- Covers the left rear quarter of a robot's round base. It must come off sideways, with a mast standing close behind, to give access to fuses.
- Datum: the robot's vertical axis at floor level; angles from its left toward its rear.
- Brackets with M4 nuts at 25 and 70 degrees, 248 mm high; faces at radius 203.6, leaning in 3 degrees.
- A flap behind the lower edge shares an M4 screw at 25 degrees, 200 mm high; its face is at radius 206.2.
- Neighbouring skirt pieces meet it at 0 and 90 degrees.
- Mast: its front is 213 mm behind the axis.
- Waist cover above: starts 411 mm high, radius 123.
- Main switch and charging socket, up to 186 mm high, stay reachable below.
- Knocks from shoes and bags. 20 a year.

A curved panel of this size, wanted 20 times a year, is cheap to vacuum form and dear to print or mould. ABS takes knocks and forms well. The sheet is drawn over half a bell and trimmed to the quarter, and the holes are drilled in a jig.

The wall is a nominal 2.5 mm. The lower part leans in 3 degrees, as the brackets do. From 275 mm up it runs in one arc to radius 124 at 410 mm, where the waist cover takes over.

The hem is at 188 mm, just above the switch and socket. Its radius there is 209.5 mm, so it clears the mast by 3.5 mm. The edges stop 0.3 mm short of both dividing planes, which leaves a 0.6 mm seam between pieces.

Three 5 mm holes for M4 screws give the formed sheet some play. With the screws out, the quarter pulls away to the left.

The model, in build123d:

```python
"""Left skirt quarter. The back is parted just in front of the mast, so each side comes off sideways and lays the fuses open."""

import math
from build123d import *

Z = Vector(0, 0, 1)
SIDES = {1: "left", -1: "right"}
WALL, SEAM = 2.5, 0.6  # covers, and the gap between two of them
SKIRT_SCREWS = {"Skirt half": (205, 232, 308, 335), "Left skirt quarter": (25, 70), "Right skirt quarter": (110, 155)}  # angles
SKIRT_SCREW_Z = 248
SKIRT_R = 212
SKIRT_LOW = 140
SKIRT_HEM = 188
SKIRT_KNEE = 275
SKIRT_TOP = 410
SKIRT_NECK = 124
SKIRT_LEAN = 3
FLAP_SCREW_Z = 200
FLAP_SCREWS = (-25, 25)


def spot(place, *point):
    """A point of a placed piece, in the frame that it is placed in."""
    return (place * Pos(*point)).position


def heading(place, way):
    return spot(place, *way) - place.position


def rounds(way, spots, d, length, mode=Mode.ADD):
    """Cylinders that start at the spots and run along way."""
    with Locations(*[Plane(p, z_dir=way) for p in spots]):
        Cylinder(d / 2, length, align=(Align.CENTER, Align.CENTER, Align.MIN), mode=mode)


def holes(way, spots, d, depth):
    rounds(way, spots, d, depth, Mode.SUBTRACT)


def slab(xs, ys, zs, mode=Mode.ADD):
    """A box from and to along each axis."""
    with Locations((sum(xs) / 2, sum(ys) / 2, sum(zs) / 2)):
        Box(*(abs(b - a) for a, b in (xs, ys, zs)), mode=mode)


def skirt_radius(z):
    return SKIRT_R - (z - SKIRT_LOW) * math.tan(math.radians(SKIRT_LEAN))


def skirt_body(wall=0, past=0):
    """The bell: a cone that runs into an arc. With past it runs on at both ends, as its forming tool does."""
    up = Vector(-math.sin(math.radians(SKIRT_LEAN)), math.cos(math.radians(SKIRT_LEAN)))
    arc = Edge.make_tangent_arc((skirt_radius(SKIRT_KNEE), SKIRT_KNEE), up, (SKIRT_NECK, SKIRT_TOP))
    knee, top = (arc @ k + (arc % k).rotate(Axis.Z, 90) * wall for k in (0, 1))
    low, high = knee - up * (SKIRT_KNEE - SKIRT_LOW + past + 2), top + (arc % 1) * (past + 6)
    with BuildPart() as bell:
        with BuildSketch(Plane.XZ):
            with BuildLine():
                Polyline(top, high, (0, high.Y), (0, low.Y), low, knee)
                TangentArc(knee, top, tangent=up)
            make_face()
        revolve(axis=Axis.Z)
    return bell.part


def skirt_screw(angle, z=SKIRT_SCREW_Z):
    return Rot(0, 0, angle) * Pos(skirt_radius(z), 0, z) * Rot(0, 90 - SKIRT_LEAN, 0)


def skirt_seats(piece):
    """For the brackets, and under those at the sides for the flaps."""
    return [*map(skirt_screw, SKIRT_SCREWS[piece]), *(skirt_screw(a, FLAP_SCREW_Z) for a in SKIRT_SCREWS[piece] if (a + 90) % 180 - 90 in FLAP_SCREWS)]


side = 1
piece = f"{SIDES[side].title()} skirt quarter"
xs = (side * SEAM / 2, side * 250)
ys = (SEAM / 2, 250)

with BuildPart() as skirt:
    add(skirt_body())
    add(skirt_body(WALL, 4), mode=Mode.SUBTRACT)
    slab(xs, ys, (SKIRT_HEM, SKIRT_TOP), Mode.INTERSECT)
    for seat in skirt_seats(piece):
        holes(heading(seat, -Z), [spot(seat, 0, 0, 2)], 5, 8)

result = skirt.part
```
